At the tip of each drone arm a housing holds the motor on top and its speed controller inside. Take the origin where the motor's axis crosses the arm's, x outward. The 30 mm arm tube ends at x = -47 and has a 3 mm rivet at -68 from below; a cap presses it down with M3 screws at x = -83 and -53, y ±19. The motor has a 66 mm base, a 26 mm pilot, M4 threads at ±12.7 both ways, and three leads coming down through a window at x = -26. The controller is potted. It is 63 mm across the arm, 39 along it with a 21 mm wide nose to x = 30, and 19 high, but only 13.5 over the middle 36 mm of its width as far as x = 22, which leaves room for the motor's screw heads and leads. It lies on a 0.5 mm pad on a 3 mm cover, screwed up from below with M3 at (±25, ±17). It needs air. Thrust is 90 N, torque 2.4 N m, in spray mist; 1,200 a year.

The controller sets the size. Its 63 mm length goes into a 67 mm room, and 3.5 mm walls make the pod 74 mm across. Cover, pad and controller fill 22.5 of the 23 mm below the deck, so the whole is 27 mm high with a 4 mm deck.

I mill it from 6061. The quantity doesn't repay a die-casting tool, and the motor seat and tube saddle would need machining anyway. Metal also carries heat out of the motor's base.

The tube lies in an open half saddle, so it is laid in from above before the cap goes on. It stops 1 mm short of the shoulder, which lets the rivet holes line up whatever the saw leaves. An 18 mm channel brings the leads from tube to controller. A slot of 16 x 8.6 mm passes the motor's leads through the deck.

Six vents on each side, 3.2 x 12 mm, let air past the controller. The cover's screw bosses run into the wall, and the cover sits flush in a recess.

The model, in FreeCAD:

```python
"""Motor pod."""

import math
import FreeCAD as App
import Part
from FreeCAD import Vector

M4_CLEAR = 4.5
LEAD_IN = 0.5
TUBE_D = 30
RIVET_HOLE = 3.1
POD_RIVET_X = -68
ROOT_THREAD = 8
SLEEVE_D = 35
BLEND_R = 4.5
POD_D, POD_TOP, POD_BOTTOM, POD_WALL, DECK_T = 74, 9, -18, 3.5, 4
CLAMP_FROM, CLAMP_TO, CLAMP_W, CLAMP_LUG, CLAMP_GAP, NECK_R, TAPER_TO = -90, -46, 46, 8, 1, 30, -50
CLAMP_SCREWS = [(x, y) for x in (-83, -53) for y in (-19, 19)]
SCALLOP_R = 8
SCALLOP_Y = 20
COVER_T, COVER_D, COVER_PLAY = 3, 70, 0.3
COVER_SCREWS = [(x, y) for x in (-25, 25) for y in (-17, 17)]
BOSS_R, CHANNEL_W, CHANNEL_TO, COVER_TAB_W = 4.5, 18, -48, 22
POD_VENTS, POD_VENT_PITCH, POD_VENT_W, POD_VENT_H, POD_VENT_Z, POD_VENT_IN = 6, 6.5, 3.2, 12, -5, 24
LEAD_SLOT_X = -26
LEAD_SLOT_L = 16
LEAD_SLOT_W = 8.6
MOTOR_PCD = 36
MOTOR_PILOT = 26
MOTOR_SCREWS = [(x * MOTOR_PCD / 8**0.5, y * MOTOR_PCD / 8**0.5) for x in (-1, 1) for y in (-1, 1)]
X = Vector(1, 0, 0)
Y = Vector(0, 1, 0)
Z = Vector(0, 0, 1)


def polar(r, angle):
    """The point r out on the ray at that angle."""
    return (r * math.cos(math.radians(angle)), r * math.sin(math.radians(angle)))


def hole(d, start, way, depth, lead_in=0):
    tool = Part.makeCylinder(d / 2, depth, Vector(*start), way)
    if lead_in:
        tool = tool.fuse(Part.makeCone(d / 2 + lead_in, d / 2, lead_in, Vector(*start), way))
    return tool


def line(a, b):
    return Part.LineSegment(a, b).toShape()


def arc(centre, a, b):
    """The short arc from a to b."""
    r = (a - centre).Length
    middle = centre + ((a - centre) + (b - centre)).normalize() * r
    return Part.Arc(a, middle, b).toShape()


def face_of(edges):
    return Part.Face(Part.Wire(Part.sortEdges(edges)[0]))


def slot(length, width, centre, along, way, depth):
    """A round-ended slot, cut from its centre that way."""
    side = along.cross(way) * (width / 2)
    end = along * ((length - width) / 2)
    tip = along * (length / 2)
    a, b = centre + end + side, centre - end + side
    c, d = centre - end - side, centre + end - side
    edges = [
        line(a, b),
        Part.Arc(b, centre - tip, c).toShape(),
        line(c, d),
        Part.Arc(d, centre + tip, a).toShape(),
    ]
    return Part.Face(Part.Wire(edges)).extrude(way * depth)


def tabbed_disc(radius, x0, w, neck, r=0):
    """A disc with a tab out to x0, w to each side, its neck filleted and its end corners rounded by r."""
    cx, cy = -math.sqrt((radius + neck) ** 2 - (w + neck) ** 2), w + neck
    k = radius / (radius + neck)
    edges = [
        Part.Arc(Vector(cx * k, cy * k, 0), Vector(radius, 0, 0), Vector(cx * k, -cy * k, 0)).toShape(),
        line(Vector(x0, w - r, 0), Vector(x0, r - w, 0)),
    ]
    for s in (-1, 1):
        edges.append(arc(Vector(cx, s * cy, 0), Vector(cx * k, s * cy * k, 0), Vector(cx, s * w, 0)))
        edges.append(line(Vector(cx, s * w, 0), Vector(x0 + r, s * w, 0)))
        if r:
            edges.append(arc(Vector(x0 + r, s * (w - r), 0), Vector(x0 + r, s * w, 0), Vector(x0, s * (w - r), 0)))
    return face_of(edges)


def clamp_section(way):
    """Half of the tube clamp across the arm: a saddle whose flanks run out to the screws. way: +1 the cap, -1 the pod."""
    r = SLEEVE_D / 2
    corner = (CLAMP_W / 2, CLAMP_LUG)
    touch = polar(r, math.degrees(math.atan2(corner[1], corner[0]) + math.acos(r / math.hypot(*corner))))
    flank = [(CLAMP_W / 2, CLAMP_GAP / 2), corner, touch]
    points = [Vector(CLAMP_FROM, -y, way * z) for y, z in flank[::-1]]
    points += [Vector(CLAMP_FROM, y, way * z) for y, z in flank]
    edges = [line(a, b) for a, b in zip(points, points[1:])]
    edges.append(Part.Arc(points[-1], Vector(CLAMP_FROM, 0, way * r), points[0]).toShape())
    return Part.Face(Part.Wire(edges))


def scallops():
    return [
        hole(2 * SCALLOP_R, ((CLAMP_FROM + CLAMP_TO) / 2, s * (SCALLOP_Y + SCALLOP_R), -SLEEVE_D), Z, 2 * SLEEVE_D)
        for s in (-1, 1)
    ]


def cover_outline(grow=0):
    return tabbed_disc(
        COVER_D / 2 + grow,
        CHANNEL_TO + COVER_PLAY - grow,
        COVER_TAB_W / 2 + grow,
        3 - grow,
        BLEND_R - COVER_PLAY + grow,
    )


def pocket_outline():
    """The round pocket inside the wall, with the cover's screw bosses blended into it."""
    wall = POD_D / 2 - POD_WALL
    reach = wall - BLEND_R
    bx, by = COVER_SCREWS[-1]
    # centre of the blend between the boss's flank and the wall
    low_y = by - BOSS_R - BLEND_R
    low = Vector(math.sqrt(reach**2 - low_y**2), low_y, 0)
    # centre of the blend between the boss's round end and the wall
    out = math.hypot(bx, by)
    along = (reach**2 - (BOSS_R + BLEND_R) ** 2 + out**2) / (2 * out)
    across = math.sqrt(reach**2 - along**2)
    high = Vector((along * bx - across * by) / out, (along * by + across * bx) / out, 0)
    low_wall, high_wall = low * (wall / reach), high * (wall / reach)
    touch = high + (Vector(bx, by, 0) - high) * (BLEND_R / (BOSS_R + BLEND_R))

    edges = []
    for sx in (-1, 1):
        for sy in (-1, 1):
            def at(x, y):
                return Vector(sx * x, sy * y, 0)

            edges += [
                arc(at(high.x, high.y), at(high_wall.x, high_wall.y), at(touch.x, touch.y)),
                Part.Arc(at(touch.x, touch.y), at(bx - BOSS_R, by), at(bx, by - BOSS_R)).toShape(),
                line(at(bx, by - BOSS_R), at(low.x, by - BOSS_R)),
                arc(at(low.x, low.y), at(low.x, by - BOSS_R), at(low_wall.x, low_wall.y)),
            ]
    for s in (-1, 1):
        edges.append(Part.Arc(
            Vector(s * low_wall.x, low_wall.y, 0), Vector(s * wall, 0, 0), Vector(s * low_wall.x, -low_wall.y, 0)
        ).toShape())
        edges.append(Part.Arc(
            Vector(high_wall.x, s * high_wall.y, 0), Vector(0, s * wall, 0), Vector(-high_wall.x, s * high_wall.y, 0)
        ).toShape())
    return face_of(edges)


saddle, recess = clamp_section(-1), cover_outline(COVER_PLAY)
floor = Vector(0, 0, POD_BOTTOM)

plan = tabbed_disc(POD_D / 2, TAPER_TO, CLAMP_W / 2, NECK_R)
pod = plan.translated(floor).extrude(Z * (POD_TOP - POD_BOTTOM))

# room for the tube's end
pod = pod.cut(Part.makeBox(
    -CLAMP_FROM, 2 * CLAMP_W, CLAMP_W + CLAMP_GAP / 2,
    Vector(CLAMP_TO + CLAMP_FROM, -CLAMP_W, -CLAMP_GAP / 2),
))
pod = pod.fuse(saddle.extrude(X * (TAPER_TO - CLAMP_FROM))).removeSplitter()
cuts = [hole(TUBE_D, (CLAMP_TO, 0, 0), X * -1, -CLAMP_FROM)]
cuts += scallops()

pocket_h = POD_TOP - DECK_T - POD_BOTTOM
cuts.append(pocket_outline().translated(floor).extrude(Z * pocket_h))
channel = Part.makeBox(-CHANNEL_TO, CHANNEL_W, pocket_h, Vector(CHANNEL_TO, -CHANNEL_W / 2, POD_BOTTOM))
channel_corners = [
    e for e in channel.Edges
    if abs(e.CenterOfMass.x - CHANNEL_TO) < 0.01 and abs(e.CenterOfMass.y) > 1
]
cuts.append(channel.makeFillet(BLEND_R, channel_corners))
cuts.append(recess.translated(floor).extrude(Z * COVER_T))

cuts.append(hole(MOTOR_PILOT, (0, 0, POD_TOP), Z * -1, DECK_T, LEAD_IN))
for x, y in MOTOR_SCREWS:
    cuts.append(hole(M4_CLEAR, (x, y, POD_TOP), Z * -1, DECK_T))
cuts.append(slot(LEAD_SLOT_L, LEAD_SLOT_W, Vector(LEAD_SLOT_X, 0, POD_TOP), Y, Z * -1, DECK_T))

for s in (-1, 1):
    for i in range(POD_VENTS):
        x = (i - (POD_VENTS - 1) / 2) * POD_VENT_PITCH
        cuts.append(slot(POD_VENT_H, POD_VENT_W, Vector(x, s * POD_VENT_IN, POD_VENT_Z), Z, Y * s, POD_D))

for x, y in CLAMP_SCREWS:
    cuts.append(hole(3, (x, y, 0), Z * -1, SLEEVE_D))
cuts.append(hole(RIVET_HOLE, (POD_RIVET_X, 0, 0), Z * -1, SLEEVE_D))
for x, y in COVER_SCREWS:
    cuts.append(hole(3, (x, y, POD_BOTTOM + COVER_T), Z, ROOT_THREAD))
    cuts.append(hole(2.5, (x, y, POD_BOTTOM + COVER_T), Z, ROOT_THREAD + 2))

for tool in cuts:
    pod = pod.cut(tool)

result = pod.removeSplitter()
Part.show(result)
```
